Each suction plate of a stone lifter hangs from a short upright steel tube, 80 mm square with 5 mm walls and 8 mm corners, that slides along a 60 mm square beam through windows in two of its sides; this part closes the tube's top. Only 5.4 mm of wall is left above each window, and it rests on the beam with 1.9 kN in all. The part also holds a bought M16 x 1.5 spring plunger on the tube's centre line, whose thread is 8 mm long and whose 10 mm pin reaches 12 mm beyond it, into holes in the beam's 6 mm top wall, 6 mm below the tube's upper edge. It works in rain and grit, and 400 a year are needed.

The plunger fixes the thickness. Its pin reaches 12 mm past an 8 mm thread; 6 mm of that crosses the gap to the beam, and the other 6 mm just fills the beam's wall. A thicker cap would cost engagement, and a thinner one would cost thread. So it is 8 mm plate.

The same 8 mm closes a weak spot in the tube. Each strip above a window, 5 mm thick and 5.4 mm high, takes about 0.95 kN over a span of some 70 mm. Alone, as a simple beam, it would see around 350 MPa. Welded to the cap, it is 13.4 mm high, and the stress falls below 60 MPa.

The outline follows the tube, 80 mm square with 8 mm corners. It is laser-cut from S355 with one central hole, which is tapped M16 x 1.5 for the plunger.

The model, in CadQuery:

```python
"""Carrier cap."""

import cadquery as cq

CARRIER = 80
CARRIER_R = 8
CARRIER_CAP_T = 8
PLUNGER_THREAD = (16, 1.5)


def make_carrier_cap():
    return (
        cq.Workplane("XY")
        .rect(CARRIER, CARRIER)
        .extrude(CARRIER_CAP_T)
        .edges("|Z")
        .fillet(CARRIER_R)
        .faces(">Z")
        .workplane(origin=(0, 0, CARRIER_CAP_T))
        .hole(PLUNGER_THREAD[0])
    )


result = make_carrier_cap()
```
